- A strip under each of two welded sheet-steel beams. It gives a linear rail a true seat, which the beams, bent by welding, can't.
- Datum: the rail's mid-length and centre line, on the seat.
- Rail: 23 wide, 1,680 long, 28 M6 screws at 60 pitch. It hangs below the strip and needs something straight to lie against.
- Beam: underside from 24 on one side of the centre line to 26 on the other, where the last 11 are rounded.
- On the 24 side, a moving blade passes 26 from the centre line.
- End stops, on one of the two strips: at −890 and +875, each held by two M10 screws at 11.5 either side of the centre line; 30 long.
- Loads: 2.5 kN down at each of two rail blocks; 0.8 kN sideways in service, and about 3.6 kN if the robot's turn ends on its shock absorber, shared by two rails.
- 300 a year.

Accuracy has to come after welding. Flat bar is sawn to 1,800, welded to the beam, and only then are both beams' seats milled in one holding, so that the rails come out level and parallel.

The finished strip is 12 thick under the rail, and the M6 screws reach 7 into it, more than one diameter. Beside the rail a shoulder 3 high and 11 wide is left standing for its full 1,680. The rail is pushed against it and takes its straightness from it, and the shoulder also backs it on that side.

A width of 45 leaves 3.5 to the passing blade. The strip runs 70 past the rail at one end and 50 at the other, flat and without a shoulder, for the end stops' M10 threads. Mild steel S235 welds readily to the beam, and the rail itself is hard.

The part in FreeCAD (millimetres):

```python
"""Rail pad."""

import FreeCAD as App
import Part
from FreeCAD import Vector

SIDES = (-1, 1)  # near, far
REACH_RANGE = (-985, 305)
# size 25
ARM_RAIL_LENGTH = 1680
ARM_RAIL_WIDTH = 23
ARM_RAIL_PITCH = 60
ARM_RAIL_COUNT = 28
ARM_RAIL_SCREW = 6
STOP_T = 30
STOP_SCREWS = 23
BUFFER_H = 50
PAD_W = 45
PAD_T = 12
PAD_SHOULDER = 3
PAD_X = (380, 2180)
ARM_RAIL_X = 1290
WRIST_X = 1640
SLIDE_X = (-190, 155)


def grid(xs, ys, z):
    return [Vector(x, y, z) for x in xs for y in ys]


def pair(spacing, middle=0):
    return (middle - spacing / 2, middle + spacing / 2)


def drill(piece, table):
    """Cuts a hole table into the piece."""
    holes = [Part.makeCylinder(d / 2, depth, p, Vector(0, 0, -1)) for d, points, depth in table for p in points]
    return piece.cut(holes)


def slab(xs, ys, zs):
    return Part.makeBox(xs[1] - xs[0], ys[1] - ys[0], zs[1] - zs[0], Vector(xs[0], ys[0], zs[0]))


def stations(count, pitch):
    return [(k - (count - 1) / 2) * pitch for k in range(count)]


REACH_STOP_X = [WRIST_X + end + edge + s * (BUFFER_H + STOP_T / 2) for s, end, edge in zip(SIDES, REACH_RANGE, SLIDE_X)]
PAD_HOLES = [
    (ARM_RAIL_SCREW, grid(stations(ARM_RAIL_COUNT, ARM_RAIL_PITCH), [0], PAD_T), PAD_T),
    (10, grid([x - ARM_RAIL_X for x in REACH_STOP_X], pair(STOP_SCREWS), PAD_T), PAD_T),
]

# Both pads are milled in one holding once the arm is welded; the rail lies on z = 0 and against the shoulder.
pad = slab([x - ARM_RAIL_X for x in PAD_X], pair(PAD_W), (0, PAD_T))
shoulder = slab(pair(ARM_RAIL_LENGTH), (ARM_RAIL_WIDTH / 2, PAD_W / 2), (-PAD_SHOULDER, 0))
pad = pad.fuse(shoulder).removeSplitter()
pad = drill(pad, PAD_HOLES)

result = pad
Part.show(result)
```
